This housing bends between a robot forearm's two cheeks and carries the tool drive. Datum: wrist centre; y along the bending axis, z up, tool pointing down, mm.
- Cheeks' inner faces at y ±50; the forearm closes 128 behind the axis.
- Bending reducer from -y: flange 110 on a seat at y -28, pilot 88 to y -16, twelve M4 on 101. Peak 127 N m.
- Trunnion from +y: 60 spigot, seat at y 39, six M5 on 49, O-ring 34 inside. A cross shaft with a mitre gear, about 27 across, passes in.
- Tool reducer from below: flange 90 on a seat at z -73, pilot 70 to z -60, eight M4 on 81. Peak 70 N m.
- Its input shaft: bearing 28 across at z -28 to -35; bearing 32 across at z -46 to -55, held by a circlip.
- Grease-filled.
- Zeroing: with the tool straight ahead, a 6 mm pin through the +y cheek, 46 behind the axis, enters the barrel. A gauge with two 6 mm pins, 36 apart, enters the nose and the tool flange from -x; the flange's hole is at z -102.

Every kilogram here loads all the joints behind it, so I choose A356, sand cast round one three-armed core and heat treated to T6. Three boring set-ups then cut the seats, one from each open side.

A barrel lies along the bending axis, 98 long, with 1 mm of air at each cheek. It is 120 across round the large reducer and tapers to 108 at the trunnion. A nose 96 across drops from it and ends at z -93. Round the tool reducer's flange only 2.75 mm of wall is left. That lip just covers the flange; the load goes through the seat and eight M4 screws, with 70 / 0.0405 / 8 = 216 N each from the peak torque. The twelve on the bending reducer see 210 N.

The lower shaft bearing gets a tight seat with a circlip groove under it; the upper one a plain 28 bore. Three M8 ports let grease in and out, and narrow passages behind them stop a plug from reaching the gears.

CAD program (build123d, mm):

```python
"""Wrist head."""

import math
from functools import cache
from typing import NamedTuple
from build123d import *

FRONT, REAR, FAR, NEAR, UP, DOWN = (1, 0, 0), (-1, 0, 0), (0, 1, 0), (0, -1, 0), (0, 0, 1), (0, 0, -1)
PITCH = {3: 0.5, 4: 0.7, 5: 0.8, 6: 1, 8: 1.25, 10: 1.5, 12: 1.75, 16: 1.5, 22: 1.5, 36: 1.5}  # ISO 261; from M16 on, the fine threads of plugs and sockets
CLEARANCE = {3: 3.4, 4: 4.5, 5: 5.5, 6: 6.6, 8: 9, 10: 11, 12: 13.5, 16: 18}  # ISO 273
CAP_HEAD = {3: (5.5, 2.5), 4: (7, 3), 5: (8.5, 4), 6: (10, 5), 8: (13, 6), 10: (16, 8), 12: (18, 10), 16: (24, 14)}  # ISO 4762
FLIP = Rot(180, 0, 0)
LEAD = 0.5  # lead-in chamfer of seats, spigots and shaft ends
SNUG = 0.02  # an N7 seat round a bearing, or a p6 dowel in its H7 hole
PLUG_LENGTH = 8
PLUG_PITCH = 1
GREASE_WAY = 5


def facing(normal, x=0, y=0, z=0):
    """The plane through a point that looks along one of the six directions."""
    return Plane((x, y, z), x_dir=(0, normal[0], 0) if normal[0] else FRONT, z_dir=normal)


def circle_of(diameter, count, start=0, group=(0,)):
    """Points on a pitch circle: count groups, each with a point at every angle of group."""
    angles = [math.radians(start + 360 * k / count + a) for k in range(count) for a in group]
    return [(diameter / 2 * math.cos(a), diameter / 2 * math.sin(a)) for a in angles]


class Holes(NamedTuple):
    """Equal holes that go into the metal behind a plane."""

    plane: Plane
    points: list
    d: float
    depth: float
    kind: str = "drilled"  # or "reamed", "tapped", "tapped through", "spot-faced"
    fine: float = 0  # pitch of a fine thread

    @property
    def pitch(self):
        return self.fine or PITCH[self.d]

    @property
    def places(self):
        return [self.plane.location * Pos(u, v) for u, v in self.points]

    @property
    def drill_depth(self):
        return self.depth + (3 * self.pitch if self.kind == "tapped" else 1 if self.kind == "reamed" else 0)

    @property
    def from_behind(self):
        """The same through holes, seen from their other end."""
        return self._replace(plane=Plane(self.plane.offset(-self.depth).location * FLIP), points=[(u, -v) for u, v in self.points])

    def spot_faces(self, d, rise=4):
        return Holes(self.plane.offset(rise), self.points, d, rise, "spot-faced")


class Bolting(NamedTuple):
    """ISO 4762 screws through a joint face. The plane looks toward the heads, which stand grip above it."""

    name: str
    plane: Plane
    points: list
    d: int
    length: int
    grip: float
    wall: float = 0  # thickness of a wall that is tapped right through
    washer: float = 0  # or a gap that the screws draw on

    @property
    def tapped(self):
        if self.wall:
            return Holes(self.plane, self.points, self.d, self.wall, "tapped through")
        return Holes(self.plane, self.points, self.d, math.ceil(self.length - self.grip - self.washer + 2 * PITCH[self.d]), "tapped")

    @property
    def clear(self):
        return Holes(self.plane.offset(self.grip), self.points, CLEARANCE[self.d], self.grip)

    @property
    def copies(self):
        return each(self.name, len(self.points))

    def seen_from(self, plane):
        """The same screws in the coordinates of a piece that stands on the plane."""
        return self._replace(plane=Plane(plane.location.inverse() * self.plane.location))

    @property
    def own(self):
        """For a piece that stands on the joint face, with the heads above it."""
        return self._replace(plane=Plane.XY)

    @property
    def flipped(self):
        """For a piece that stands on the joint face, with the heads below it."""
        return self._replace(plane=Plane(FLIP))

    def screws(self, link):
        return [link * place * Pos(0, 0, self.washer) * make_cap_screw(self.d, self.length) for place in self.clear.places]


def grease_port(plane, points, d, depth, seat=()):
    """The thread of a taper plug, the passage behind it, which no plug can pass, and a spot face (diameter, depth) if any."""
    thread = Holes(plane, points, d, PLUG_LENGTH, "tapped", PLUG_PITCH)
    return [thread, Holes(plane, points, GREASE_WAY, depth), *([thread.spot_faces(*seat)] if seat else [])]


class Bore(NamedTuple):
    """A stepped bore behind a plane. A step is (diameter, depth), and a seat has its lead-in as a third size."""

    plane: Plane
    steps: list


class Reducer(NamedTuple):
    """A reducer with its output face on z = 0 and its input end at z = length."""

    plane: Plane
    output: float
    flange: float
    pilot: float
    flange_from: float
    flange_to: float
    length: float
    bore: float
    grams: int
    label: str
    cranks: int = 0
    first_crank: float = 0
    cup: float = 0
    cup_floor: float = 0

    @property
    def seat(self):
        """The housing's face under the flange."""
        return Plane(self.plane.offset(self.flange_to).origin, self.plane.x_dir, -self.plane.z_dir)

    @property
    def face(self):
        """The output face, looking away from the reducer."""
        return self.seat.offset(self.flange_to)

    @property
    def grip(self):
        return self.flange_to - self.flange_from


def each(piece, count, first=1):
    return [f"{piece}-{k}" for k in range(first, first + count)]


CHEEK_INSIDE = 50
HEAD_HALF, NOSE_RADIUS, NOSE_END = 49, 48, -93
HEAD_BARREL = [(0, -HEAD_HALF), (60, -HEAD_HALF), (60, -16, 60), (54, 12, 60), (54, HEAD_HALF), (0, HEAD_HALF)]  # radius, y
HEAD_NOSE = [(0, NOSE_END), (NOSE_RADIUS, NOSE_END), (NOSE_RADIUS, -68, 30), (NOSE_RADIUS - 6, -25), (0, -25)]
STRAIN_WAVE = "high-torque strain wave reducer size {} 50:1, {} N m mean and {} N m peak, {}"
J5 = Reducer(facing(FAR, y=-CHEEK_INSIDE), 80, 110, 88, 7, 22, 34, 40, 1300,
             STRAIN_WAVE.format(25, 72, 127, "short, with crossed roller bearing round its cup"), cup=63, cup_floor=4)
J6 = Reducer(facing(UP, z=-97), 64, 90, 70, 12, 24, 37, 20, 850,
             STRAIN_WAVE.format(20, 44, 73, "short, with crossed roller bearing round its cup"), cup=51, cup_floor=13)
GROOVE_DEPTH = 1.6
GROOVE_WIDTH = 2.7
BEARINGS = {6902: (15, 28, 7), 6002: (15, 32, 9), 6812: (60, 78, 10), 6814: (70, 90, 10), 6815: (75, 95, 10)}
CIRCLIPS = {28: 29.4, 32: 33.7}
CIRCLIP_GROOVE = 1.3
NOSE_BEARINGS = (28, 46)
NOSE_CIRCLIP = NOSE_BEARINGS[1] + BEARINGS[6002][2]
TRUNNION_FACE, TRUNNION_RING = 39, 34
J5_CASE = Bolting("J5 case screw", J5.seat, circle_of(101, 12, 15), 4, 25, J5.grip)
J6_CASE = Bolting("J6 case screw", J6.seat, circle_of(81, 8, 30), 4, 20, J6.grip)  # clear of the grease outlet and the zero hole
TRUNNION_SCREWS = Bolting("Trunnion screw", facing(FAR, y=TRUNNION_FACE), circle_of(49, 6, 30), 5, 35, 24)
J5_CHAMBER = Bore(facing(NEAR, y=-HEAD_HALF), [(J5.flange + 1, 21), (J5.pilot, 33.5, 1)])
MITRE_CHAMBER = Bore(facing(FAR, y=HEAD_HALF), [(60, 10, LEAD), (TRUNNION_RING + 2 * GROOVE_WIDTH, 10 + GROOVE_DEPTH), (TRUNNION_RING, 65)])
J6_CHAMBER = Bore(facing(DOWN, z=NOSE_END), [(J6.flange + 0.5, 20), (J6.pilot, 34, 1), (32 - SNUG, -NOSE_END - NOSE_BEARINGS[1], LEAD), (28, 86)])
WRIST_GREASE = grease_port(facing(REAR, -53), [(9, 0), (-26, 0)], 8, 38, (10, 10))  # inlet and outlet for the J5 reducer and the mitre gears
J6_OUTLET_ANGLE = -60
J6_OUTLET = grease_port(Plane(Rot(0, 0, J6_OUTLET_ANGLE) * facing(FRONT, 45.5, 0, -59).location), [(0, 0)], 8, 31, (10, 10))
NOSE_DRAIN = Holes(facing(NEAR, 0, -NOSE_RADIUS, NOSE_END + 4), [(0, 0)], 4, 3)
J5_ZERO = 46
HEAD_ZERO = Holes(MITRE_CHAMBER.plane, [(0, -J5_ZERO)], 6, 10, "reamed")
GAUGE_PINS = 36
FLANGE_ZERO = Holes(facing(REAR, -NOSE_RADIUS, 0, 5), [(0, 0)], 6, 7, "reamed")
NOSE_ZERO = Holes(facing(REAR, -NOSE_RADIUS, 0, J6.plane.origin.Z - FLANGE_ZERO.plane.origin.Z + GAUGE_PINS), [(0, 0)], 6, 7, "reamed")


def outline(corners):
    """A face in the xy plane from corners (u, v) or (u, v, radius)."""
    points = [corner[:2] for corner in corners]
    clockwise = sum(a[0] * b[1] - a[1] * b[0] for a, b in zip(points, points[1:] + points[:1])) < 0
    with BuildSketch() as sketch:
        Polygon(*(points[::-1] if clockwise else points), align=None)
        for u, v, *radius in corners:
            if radius:
                fillet(sketch.vertices().sort_by_distance((u, v, 0))[0], radius[0])
    return sketch.face()


def spun(corners, plane=Plane.XY):
    """A solid of revolution about the plane's normal, from corners (radius, height) or (radius, height, rounding)."""
    with BuildPart() as solid:
        revolve(Plane.XZ * outline(corners), Axis.Z)
    return plane.location * solid.part


def tube(bore, d, low, high, plane=Plane.XY):
    return spun([(bore / 2, low), (d / 2, low), (d / 2, high), (bore / 2, high)], plane)


def cut(*solids):
    for solid in solids:
        add(solid, mode=Mode.SUBTRACT)


def blend(solid, radius):
    """Joins a solid to the part that is being built, with a fillet along the seam."""
    add(solid)
    fillet(edges(Select.NEW), radius)


def drill(*patterns):
    """Cuts patterns of holes in the part that is being built. A thread is plain, with its tap drill running on."""
    for holes in patterns:
        radius = holes.d / 2
        wall = [(0, 0), (radius, 0), (radius, -holes.depth)]
        if holes.drill_depth > holes.depth:
            core = radius - (holes.pitch if holes.kind == "tapped" else 0.2) / 2
            wall += [(core, -holes.depth), (core, -holes.drill_depth), (0, -holes.drill_depth - core * math.tan(math.radians(20)))]
        else:
            wall.append((0, -holes.depth))
        tool = spun(wall)
        add([place * tool for place in holes.places], mode=Mode.SUBTRACT)


def bore(*bores):
    """Cuts stepped bores in the part that is being built."""
    for plane, steps in bores:
        wall, top = [(0, 0)], 0
        for d, depth, *lead in steps:
            wall += [(d / 2 + lead[0], -top), (d / 2, -top - lead[0])] if lead else [(d / 2, -top)]
            wall.append((d / 2, -depth))
            top = depth
        cut(spun([*wall, (0, -top)], plane))


@cache
def wrist_head_skin():
    with BuildPart() as skin:
        add(spun(HEAD_BARREL, facing(FAR)))
        blend(spun(HEAD_NOSE), 6)
    return skin.part


@cache
def make_cap_screw(d, length):
    head, key = CAP_HEAD[d]
    with BuildPart() as screw:
        add(spun([(0, -length), (d / 2 - 0.6, -length), (d / 2, 0.6 - length), (d / 2, 0), (head / 2, 0), (head / 2, 0.9 * d), (head / 2 - 0.1 * d, d), (0, d)]))
        with BuildSketch(Plane.XY.offset(d)):
            RegularPolygon(key / 2, 6, major_radius=False)
        extrude(amount=-0.55 * d, mode=Mode.SUBTRACT)
    return screw.part


with BuildPart() as head:
    add(wrist_head_skin())
    bore(J5_CHAMBER, MITRE_CHAMBER, J6_CHAMBER)
    cut(tube(0, CIRCLIPS[32], NOSE_CIRCLIP, NOSE_CIRCLIP + CIRCLIP_GROOVE, facing(DOWN)))
    drill(J5_CASE.tapped, J6_CASE.tapped, TRUNNION_SCREWS.tapped, *WRIST_GREASE, *J6_OUTLET, HEAD_ZERO, NOSE_ZERO, NOSE_DRAIN)

result = head.part
```
